Two of these stand under the front motors of a small field drone, 200 a year, and each also houses a 2.4 GHz antenna strip of 45 × 5 × 0.8 mm. From the motor axis on the arm's flat underside, x outward along the arm, the motor's M3 threads lie beyond the arm at (8.84, 8.84), (−6.72, 6.72), (−8.84, −8.84) and (6.72, −6.72). Cooling air comes down through 6.4 mm holes at (11.6, 0) and (0, ±11.6), and the 1.2 mm antenna lead arrives at (−5.8, 0). A rubber sole, 10 mm across at its top and 3 mm thick, must touch the ground 79.8 mm below the arm. A hard landing pushes up with 105 N; dust, dew and 40 °C are normal.

An antenna inside rules out metal, and 200 a year doesn't pay for a mould with deep cores. I print the leg upright in PA12 powder and paint it.

It is 76.8 mm tall, which leaves 3 mm for the sole. A dish 37 mm across spreads the load under the arm, then draws in to a slim stem. An 8 × 5.6 mm pocket runs down the stem for the antenna and stops 3 mm above the end. A 2.2 mm wide slot at the top leads the cable across into it.

The stem is smallest at the bottom, with about 57 mm² round the pocket. There 105 N gives 1.8 MPa.

The screws clamp a 3.5 mm floor. Wells 7.5 mm across give their 7 mm washers access from below. The three air holes run straight down past the stem, so the motor can breathe.

The part in build123d (millimetres):

```python
"""Front leg."""

import functools
import math
from build123d import *

FRONT_Z = 76
JAW_T = 3
FLANGE_T = 0.8
FOOT_D, FOOT_T, SOLE_H = 37, 3.5, 3
MOTOR_WASHER = (7, 0.5)
LEG_POCKET = (8, 5.6)
MOTOR_HOLES = tuple((round(r * math.cos(math.radians(a)), 3), round(r * math.sin(math.radians(a)), 3)) for r, a in ((12.5, 45), (9.5, 135), (12.5, 225), (9.5, 315)))  # M3 on a 19 x 25 cross
BASE_VENT_D = 6.4
BASE_VENT_R = 11.6
MOTOR_VENTS = ((BASE_VENT_R, 0), (0, BASE_VENT_R), (0, -BASE_VENT_R))  # through base, arm and leg
CLEAR_M3 = 3.4
CMIN = (Align.CENTER, Align.CENTER, Align.MIN)
HUB_Z = JAW_T + FLANGE_T


def block(x, y, z, mode=Mode.ADD):
    """A box between two values on each axis."""
    with Locations((min(x), min(y), min(z))):
        Box(abs(x[1] - x[0]), abs(y[1] - y[0]), abs(z[1] - z[0]), align=(Align.MIN,) * 3, mode=mode)


def posts(points, d, z0, z1, mode=Mode.ADD):
    """Upright cylinders between two heights."""
    with Locations(*[(p[0], p[1], min(z0, z1)) for p in points]):
        Cylinder(d / 2, abs(z1 - z0), align=CMIN, mode=mode)


def bores(points, d, z0, z1):
    posts(points, d, z0, z1, Mode.SUBTRACT)


@functools.cache
def faired(rows, count):
    """Rows at even steps, on curves that pass through the given ones and never overshoot them."""
    steps = [math.hypot(b[0] - a[0], max(abs(v - u) for u, v in zip(a[1:], b[1:]))) for a, b in zip(rows, rows[1:])]
    rates = [[(v - u) / h for u, v in zip(a, b)] for a, b, h in zip(rows, rows[1:], steps)]
    slopes = [rates[0], *([2 * p * q / (p + q) if p * q > 0 else 0 for p, q in zip(a, b)] for a, b in zip(rates, rates[1:])), rates[-1]]
    out = []
    for i in range(count):
        s, k = i * sum(steps) / (count - 1), 0
        while k < len(steps) - 1 and s > steps[k]:
            s, k = s - steps[k], k + 1
        t, h = s / steps[k], steps[k]
        out.append(tuple((1 + 2 * t) * (1 - t) ** 2 * a + t * (1 - t) ** 2 * h * p + t * t * (3 - 2 * t) * b + t * t * (t - 1) * h * q
                         for a, b, p, q in zip(rows[k], rows[k + 1], slopes[k], slopes[k + 1])))
    return out


FRONT_LEG = FRONT_Z + HUB_Z - SOLE_H
height = FRONT_LEG

rows = ((0, FOOT_D / 2, FOOT_D / 2 - 0.01), (2.5, FOOT_D / 2 - 0.6, FOOT_D / 2 - 0.8), (5.5, 14, 12), (9, 10, 6.8), (16, 8, 5.1), (height, 5.7, 5.6))
with BuildPart() as part:
    for depth, long, wide in faired(rows, 20):
        with BuildSketch(Plane.XY.offset(-depth)):
            Ellipse(long, wide)
    loft()
    with BuildSketch():
        RectangleRounded(*LEG_POCKET, 1.2)
    extrude(amount=3 - height, mode=Mode.SUBTRACT)
    block((-8, 0), (-1.1, 1.1), (-7, 0), Mode.SUBTRACT)
    bores(MOTOR_HOLES, MOTOR_WASHER[0] + 0.5, -height, -FOOT_T)
    bores(MOTOR_HOLES, CLEAR_M3, -FOOT_T, 0)
    bores(MOTOR_VENTS, BASE_VENT_D, -height, 0)

result = part.part
```
